A spring rod pulls a robot's lower arm through an eye on a 40 mm pin. The eye holds a sealed spherical roller bearing, 40 × 90 × 38 mm, which is greased through its outer ring. From the bearing's centre, the arm's walls stand 23 mm to the left and 30 mm to the right. The left one is only the end of a boss round the pin, which flares from 64 to 80 mm across; beyond the boss, the arm stands 44 mm away. The rod is a 56 mm tube that begins 68 mm from the pin's axis, with an internal M36 × 2 thread 54 mm deep. The pull varies between 49 and 81 kN with every swing of the arm, for years of three-shift work. The bearing goes in from the left. Each robot has one eye, so 1,500 are made a year.

The pull never reverses, but it swings by 32 kN each time, so I take tempered 42CrMo4. The eye is turned from bar together with its M36 thread, which keeps the thread in line with the head. Then two flats are milled and the bearing's seat is bored.

The head is 116 mm across, which leaves 13 mm of wall around the middle of the bearing. As the head is turned, its sides curve in, and the wall thins to 9.3 mm at the seat's chamfered mouth. The two sides still have 1,010 mm² between them, so the pull stresses them to 81,000 / 1,010 = 80 MPa on average. The flats lie 19 mm to the left and 23 mm to the right of the centre, 4 and 7 mm clear of the arm's walls. The extra 4 mm on the right form a shoulder with an 82 mm hole, against which the bearing is pressed.

The thread is 42 mm long, behind a relief of 33 mm diameter. There the stress is 81,000 / 855 = 95 MPa. A 56 mm neck meets the rod's face. The M8 grease nipple sits in the far end of the head and opens into the bearing's groove.

The model, in CadQuery:

```python
"""Rod eye."""

import cadquery as cq

TIGHT = 0.02  # on a pressed diameter

EYE_NECK = 68
EYE_BEARING, EYE_FACES, EYE_RADIUS = (40, 90, 38), (-19, 23), 58  # BS2-2308-2RS: 140 kN static; grease enters by the groove of its outer ring
EYE_THREAD, EYE_RELIEF = (EYE_NECK + 6, EYE_NECK + 48), 33
ROD_EYE = [(0, -EYE_RADIUS), (24, -EYE_RADIUS), (EYE_RADIUS, -24), (EYE_RADIUS, 24), (28, 56), (28, EYE_NECK), (EYE_RELIEF / 2, EYE_NECK), (EYE_RELIEF / 2, EYE_THREAD[0]),
           (18, EYE_THREAD[0]), (18, EYE_THREAD[1] - 1.5), (16.5, EYE_THREAD[1]), (0, EYE_THREAD[1])]

blank = cq.Workplane("XZ").polyline(ROD_EYE).close().revolve(360, (0, 0), (0, 1))

left_flat = (
    cq.Workplane("XZ", origin=(0, EYE_FACES[0], 0))
    .center(0, -4)
    .rect(128, 120)
    .extrude(EYE_RADIUS + EYE_FACES[0])
)
right_flat = (
    cq.Workplane("XZ", origin=(0, EYE_FACES[1], 0))
    .center(0, -4)
    .rect(128, 120)
    .extrude(-(EYE_RADIUS - EYE_FACES[1]))
)

# bearing seat with its lead-in chamfer, and the shoulder behind it
seat = (EYE_BEARING[1] - TIGHT) / 2
lead = 0.5
bore = (
    cq.Workplane("XY")
    .polyline([
        (0, EYE_FACES[0]),
        (seat + lead, EYE_FACES[0]),
        (seat, EYE_FACES[0] + lead),
        (seat, EYE_BEARING[2] / 2),
        (41, EYE_BEARING[2] / 2),
        (41, EYE_FACES[1] + 0.5),
        (0, EYE_FACES[1] + 0.5),
    ])
    .close()
    .revolve(360, (0, 0), (0, 1))
)

grease_nipple = (
    cq.Workplane("XY", origin=(0, 0, -EYE_RADIUS))
    .circle(8 / 2)
    .extrude(EYE_RADIUS + 3 - EYE_BEARING[1] / 2)
)

result = blank.cut(left_flat).cut(right_flat).cut(bore).cut(grease_nipple)
```
